- Front door of a 400 V cabinet, 800 wide and 2200 high, in a row of equal ones. Two per station, 300 a year.
- Datum: the cabinet's middle at its foot; the frame's front is y = 0, and the room is in front.
- Hinge axis at x = -392, 22 in front of the frame, with hinges at heights 230 and 1970; it opens 110°.
- A quarter-turn lock in a 22.5 hole at x = 335, height 1100.
- A clip-in meter with a 92 mm square cutout at x = 0, height 1750.
- Two breakers at x = ±220, height 1300, are switched with the door shut. Their noses, 90 wide and 124 high, end 19 in front of the frame; the toggles reach out to 50.
- Cooling air enters low down, through at least 0.012 m². No finger may reach live parts.
- Dry, dust-protected room.

A flat sheet this tall would flap, so the door is a pan of 1.5 mm DC01 with all four rims folded back 20. It is 770 x 2140, which leaves 30 between neighbouring doors for the hinges.

Its face lies 22 in front of the frame, so its back clears the breakers' noses by 1.5. The toggle windows are 70 x 110. Each nose is larger all round and shuts its window from behind.

Air enters through 16 slots of 8 x 110 at height 250: 0.014 m², and too narrow for a finger. Meter and lock have plain cutouts for snap-in bodies. The laser cuts every opening in the flat blank, and relieved corners let the rims fold without a special die.

CAD program (build123d, mm):

```python
"""Feeder door."""

import math
from build123d import *

SHEET = 2
PAN_R = 4.5
TRAY_SHEET = 1.5
PANEL_GAP = 15
PANEL_FACE = -22
PANEL_FOOT = 30
LOCK_IN = 65
LV_W = 800
LV_H = 2200
LV_DOOR_H = LV_H - 2 * PANEL_FOOT
METER_Z = 1750
NEUTRAL_Z = 250
MCCB_X = (-220, 0, 220)
MCCB_Z = 1300
FEEDER_X = MCCB_X[::2]
X, Y, Z = Vector(1, 0, 0), Vector(0, 1, 0), Vector(0, 0, 1)
CUT = Mode.SUBTRACT


def about(size, middle=0):
    """The two ends of a size that lies evenly about its middle."""
    return middle - size / 2, middle + size / 2


def outline(points):
    """A closed sketch through (u, v) corners; (u, v, radius) is a rounded one."""
    spots, corners = [Vector(*p[:2]) for p in points], []
    for k, (point, at) in enumerate(zip(points, spots)):
        back, on = (spots[k - 1] - at).normalized(), (spots[(k + 1) % len(spots)] - at).normalized()
        radius, half = point[2] if len(point) > 2 else 0, math.radians(back.get_angle(on)) / 2
        reach = radius / math.tan(half)
        corners.append([at + back * reach, at + (back + on).normalized() * (radius / math.sin(half) - radius), at + on * reach] if radius else [at])
    sides = [Edge.make_line(a[-1], b[0]) for a, b in zip(corners[-1:] + corners, corners) if (b[0] - a[-1]).length > 1e-6]
    with BuildSketch() as sketch:
        make_face(sides + [Edge.make_three_point_arc(*corner) for corner in corners if len(corner) > 1])
    return sketch.sketch


def folded(points, t):
    """The section of a folded sheet: one face follows the points, the metal lies to their left. Inside radii are t, or a point's third number."""
    spots = [Vector(*p[:2]) for p in points]
    lefts = [Z.cross(b - a).normalized() for a, b in zip(spots, spots[1:])]
    near, far = [], []
    for point, at, a, b in zip(points, spots, lefts[:1] + lefts, lefts + lefts[-1:]):
        inside, turn = point[2] if len(point) > 2 else t, a.cross(b).Z
        radii = (0, 0) if abs(turn) < 1e-9 else (inside + t, inside) if turn > 0 else (inside, inside + t)
        other = at + (a + b) * (t / (1 + a.dot(b)))
        near.append((at.X, at.Y, radii[0]))
        far.append((other.X, other.Y, radii[1]))
    return outline(near + far[::-1])


def oblong(us, vs, radius=0):
    """A rectangle between two pairs of ends, with rounded corners."""
    return outline([(us[0], vs[0], radius), (us[1], vs[0], radius), (us[1], vs[1], radius), (us[0], vs[1], radius)])


def prism(sketch, axis, ends, mode=Mode.ADD):
    """Extrudes a sketch between two ends along X (drawn in y, z), Y (in x, z) or Z (in x, y)."""
    plane = Plane.YZ if axis == X else Plane.XZ if axis == Y else Plane.XY
    extrude(Pos(axis * ends[0]) * plane.location * sketch, ends[1] - ends[0], dir=axis, mode=mode)


def bosses(d, starts, along, length, mode=Mode.ADD):
    with Locations(*(Plane(start, z_dir=along) for start in starts)):
        Cylinder(d / 2, length, align=(Align.CENTER, Align.CENTER, Align.MIN), mode=mode)


def holes(d, starts, along, depth):
    if starts:
        bosses(d, starts, along, depth, CUT)


def slots(width, length, pitch, count, at):
    """A field of upright vent slots about a point."""
    with BuildSketch() as sketch:
        with Locations(at), GridLocations(*pitch, *count):
            Rectangle(width, length)
    return sketch.sketch


def tray(width, height, floor_y, rim_y, t, radius):
    """Adds a pan with four folded rims and relieved corners, upright about the origin."""
    for size, other, axis in ((width, height, Z), (height, width, X)):
        path = [(-size / 2, rim_y), (-size / 2, floor_y, radius), (size / 2, floor_y, radius), (size / 2, rim_y)][:: 1 if rim_y > floor_y else -1]
        prism(folded(path if axis == Z else [(y, z, *r) for z, y, *r in path[::-1]], t), axis, about(other - 2 * (t + radius)))


def cabinet_door(width, height, *openings):
    """A pan about its own middle; the openings are drawn at their heights in the cabinet."""
    with BuildPart() as piece:
        tray(width - 2 * PANEL_GAP, height, PANEL_FACE, -SHEET, TRAY_SHEET, PAN_R)
        holes(22.5, [(width / 2 - LOCK_IN, PANEL_FACE, 0)], Y, TRAY_SHEET)
        for opening in openings:
            prism(Pos(0, -PANEL_FOOT - height / 2) * opening, Y, (PANEL_FACE, PANEL_FACE + TRAY_SHEET), CUT)
    return piece.part


def cutout(size, x, z):
    """The square cutout of a panel instrument (IEC 61554)."""
    return oblong(about(size, x), about(size, z))


def lv_vents(z):
    return slots(8, 110, (30, 1), (16, 1), (0, z))


def toggle_window(x):
    return oblong(about(70, x), about(110, MCCB_Z), 4)


result = cabinet_door(LV_W, LV_DOOR_H, lv_vents(NEUTRAL_Z), cutout(92, 0, METER_Z), *map(toggle_window, FEEDER_X))
```
